We need the upright of a robot's stand. It joins a foot plate, whose top is 65 mm above the floor, to a round top plate, whose underside is at 570 mm; both are welded to it, square to its axis. Six M16 threads run right through the top plate on a radius of 245 mm, and their screws must stay clear of the upright and its weld.

About 320 kg stands on top. A hard stop tilts it with 3,850 Nm from any side, and under that moment the upright may bend by no more than 0.05 mrad from end to end. Four ribs at the foot and four at the head, at 45 degrees to the plates' main axes, will push on it from outside. Dry hall, painted with the stand. 150 a year.

The moment can come from any side, so a round tube is the natural section. The plates set its length: 570 - 65 = 505 mm.

Stiffness decides the diameter. A 324 x 16 mm tube would bend by 3.85e6 x 505 / (210,000 x 1.84e8) = 0.050 mrad, with nothing left. At 450 x 16 mm the figure is 0.018 mrad, and the stress is under 2 MPa. The M16 threads begin at a radius of 237 mm, so 450 mm outside leaves 12 mm for the weld. No stock tube has that diameter: the standard sizes go from 406.4 to 457 mm. So the upright is rolled from 16 mm plate, welded through its full thickness along one seam that lies between the ribs, and cut square at both ends.

As a beam, half the wall would do. I keep 16 mm because the ribs push on the tube locally, where a thin wall dents in and out; that part is not calculated and should be confirmed by a vibration test on the welded stand. S235 welds without preheating at this thickness.

The model, in build123d:

```python
"""Column. It stands on z = 0, the top of the foot plate, which is 65 mm above the floor."""

from build123d import *

PEDESTAL_H = 590
COLUMN_D, COLUMN_WALL = 450, 16
TOP_PLATE_T = 20
FOOT_PLATE_Z = 50
FOOT_PLATE_T = 15
COLUMN_Z0, COLUMN_Z1 = FOOT_PLATE_Z + FOOT_PLATE_T, PEDESTAL_H - TOP_PLATE_T
SUBTRACT = Mode.SUBTRACT

with BuildPart() as column:
    with BuildSketch():
        Circle(COLUMN_D / 2)
        Circle(COLUMN_D / 2 - COLUMN_WALL, mode=SUBTRACT)
    extrude(amount=COLUMN_Z1 - COLUMN_Z0)

result = column.part
```
